Stores on a camper cupboard's shelf must not slide out toward the aisle when the van corners at 1 g. The shelf is 15 mm plywood, 537 mm long and 290 deep, carries 10 kg and can be drilled to suit; design the edge that holds its load in, 300 a year, low enough to reach over and fixed with a screwdriver.

A bar standing on the shelf does the job with no extra material to buy: an offcut of 15 mm birch plywood, 35 high and 537 long, as long as the shelf itself. At 35 mm it stops tins and boxes at their foot, and a hand still passes over.

Three screws from below hold it, 150 apart, so no heads show on top. Their pilots in the lower edge are 2.5 mm across and 26 deep, which leaves 9 mm of wood above.

The worst push is all 98 N at the top edge. The bar then tips on its front foot, 7.5 mm from the screws, and each screw is pulled with 98 x 35 / 7.5 / 3 = 152 N. The long bite of 25 mm is there for that, since screws hold less well in plywood's edge than in its face.

The model, in CadQuery:

```python
"""Shelf lip, drawn lying on its face: x runs along it, y up from its foot on the shelf."""

import cadquery as cq

PLY = 15
LENGTH = 2110
OVERHANG = 10
FAR_Y = LENGTH - OVERHANG - PLY
BAY_W = 395  # fridge bay
STEP_Y = FAR_Y - BAY_W - PLY
CUPBOARD_Y = 1145
SHELF_PLAY = 1
LIP_H, LIP_PITCH = 35, 150
SCREW_PILOT = 2.5
MOUNT = 9
DIVIDER_Y = CUPBOARD_Y - MOUNT - PLY
SHELF_L = STEP_Y - DIVIDER_Y - PLY - 2 * SHELF_PLAY

width = SHELF_L
height = LIP_H
length = 40  # screws, up through the shelf

result = (
    cq.Workplane("XY")
    .box(width, height, PLY, centered=(True, False, False))
    .faces("<Y")
    .workplane(origin=(0, 0, PLY / 2))
    .pushPoints([(LIP_PITCH * i, 0) for i in (-1, 0, 1)])
    .hole(SCREW_PILOT, length - PLY + 1)
)
```
